I need the pinion that drives a servo's output gear. It turns on a fixed 1.98 mm pin and carries the wheel that drives it.

Put zero at the top of the gear below. The output gear's teeth run from 0.1 to 3.5, on an axis 11.1 mm away: 34 teeth, module 0.5, shift -0.21, root circle 15.54 mm, each tooth thinned by 0.015 mm. The reduction is 3.4:1. The wheel has a 5.0 mm bore, is 1.8 mm thick and sits from 4.0 to 5.8. A fixed bush begins at 5.9.

At stall about 1 N m passes from wheel to pinion, and the tooth force is 369 N. Servo users do stall it. Keep slack low, but the centres can be off by about 0.1 mm and the mesh must not bind. It runs in grease; 200,000 a year.

A 3.4:1 ratio against 34 teeth means ten teeth of module 0.5. So few would be undercut as standard; a shift of +0.42 just avoids that. The tip circle is 6.3 mm, 0.18 clear of the output gear's roots.

With 369 N on a 3.4 mm face, the teeth need a hard skin and a tough core. I turn the blank in 16MnCr5, hob it and case-harden it.

A hob needs a free run, so the teeth continue through the stub that enters the wheel, where they are cut down to 5.03 mm. That gives 0.03 mm of press in the 5.0 mm bore, and the shoulder at the stub's root sets the wheel's height. The fit's margin at stall is small, so the stub is ground.

The bore is 2.0 mm, for 0.02 of play on the pin. Pressing closes it by about 0.01 at the wheel, so it is honed back to 2.0 afterwards. The teeth are thinned by 0.065 mm against binding. With the output gear's 0.015 that makes 0.08 in all and lets the centres close by 0.1 mm; the play on the pin adds 0.01. Thinning by only 0.025 would let them close by 0.05, and at 0.1 the mesh would bind. The further 0.04 costs about 0.3 degrees of slack at the output and leaves the teeth 0.16 mm wide at their tips. At 5.7 mm long, the pinion leaves 0.1 free at each end.

The part in CadQuery (millimetres):

```python
"""Pinion that drives the output gear. Origin: the stub's end, 5.8 above the brief's zero; z points down in the servo, toward the gear below."""

import math
import cadquery as cq

backlash = 0.015                            # default thinning of a tooth; this pinion has its own value below


class Gear:
    def __init__(self, teeth, module, shift, tip_d, pressure_angle=20, backlash=backlash):
        self.teeth, self.module, self.shift, self.tip_d = teeth, module, shift, tip_d
        self.pressure_angle, self.backlash = pressure_angle, backlash


pinion_3 = Gear(10, 0.5, 0.42, 6.3, backlash=0.065)  # with the output gear's 0.015, lets the centres close by 0.1
centre_bore = 2                             # turns on the 1.98 pin
end_float = 0.1                             # free at each end of the pinion
press_3 = 0.03
edge_break, bore_chamfer = 0.1, 0.15
wheel_1_z = 27.2
pinion_1_h = 3.2
train_top = 36.2
wheel_3_t, wheel_3_bore = 1.8, 5
pinion_3_z = wheel_1_z + pinion_1_h + end_float
pinion_3_h = train_top - pinion_3_z


def polar(r, angle):
    return r * math.cos(angle), r * math.sin(angle)


def tooth_gaps(gear, height):
    """The gaps between a gear's teeth; one tooth points along +x."""
    m, angle = gear.module, math.radians(gear.pressure_angle)
    pitch_r = m * gear.teeth / 2
    base_r, root_r, outer_r = pitch_r * math.cos(angle), pitch_r - m * (1.25 - gear.shift), gear.tip_d / 2 + m / 10
    thickness = m * (math.pi / 2 + 2 * gear.shift * math.tan(angle)) - gear.backlash
    involute = lambda a: math.tan(a) - a

    def flank(r, side):
        tooth = thickness / (2 * pitch_r) + involute(angle) - involute(math.acos(min(base_r / r, 1)))
        return polar(r, side * (math.pi / gear.teeth - tooth))

    foot_r = root_r + m / 5
    middle_r = (base_r + outer_r) / 2
    gap = (
        cq.Workplane("XY")
        .moveTo(*flank(foot_r, -1))
        .threePointArc((root_r, 0), flank(foot_r, 1))
        .lineTo(*flank(base_r, 1))
        .threePointArc(flank(middle_r, 1), flank(outer_r, 1))
        .threePointArc((outer_r, 0), flank(outer_r, -1))
        .threePointArc(flank(middle_r, -1), flank(base_r, -1))
        .close()
        .extrude(height)
        .val()
    )
    return (
        cq.Workplane("XY")
        .polarArray(0, 180 / gear.teeth, 360, gear.teeth)
        .eachpoint(lambda loc: gap.moved(loc))
    )


teeth = pinion_3
height = pinion_3_h
stub_d = wheel_3_bore + press_3
stub_h = wheel_3_t
bore_d = centre_bore

tip, stub, bore = teeth.tip_d / 2, stub_d / 2, bore_d / 2
pinion = (
    cq.Workplane("XZ")
    .polyline([
        (bore, bore_chamfer), (bore + bore_chamfer, 0), (stub - edge_break, 0), (stub, edge_break), (stub, stub_h), (tip, stub_h),
        (tip, height - edge_break), (tip - edge_break, height), (bore, height)])
    .close()
    .revolve(360, (0, 0, 0), (0, 1, 0))
    .cut(tooth_gaps(teeth, height))
)

result = pinion
```
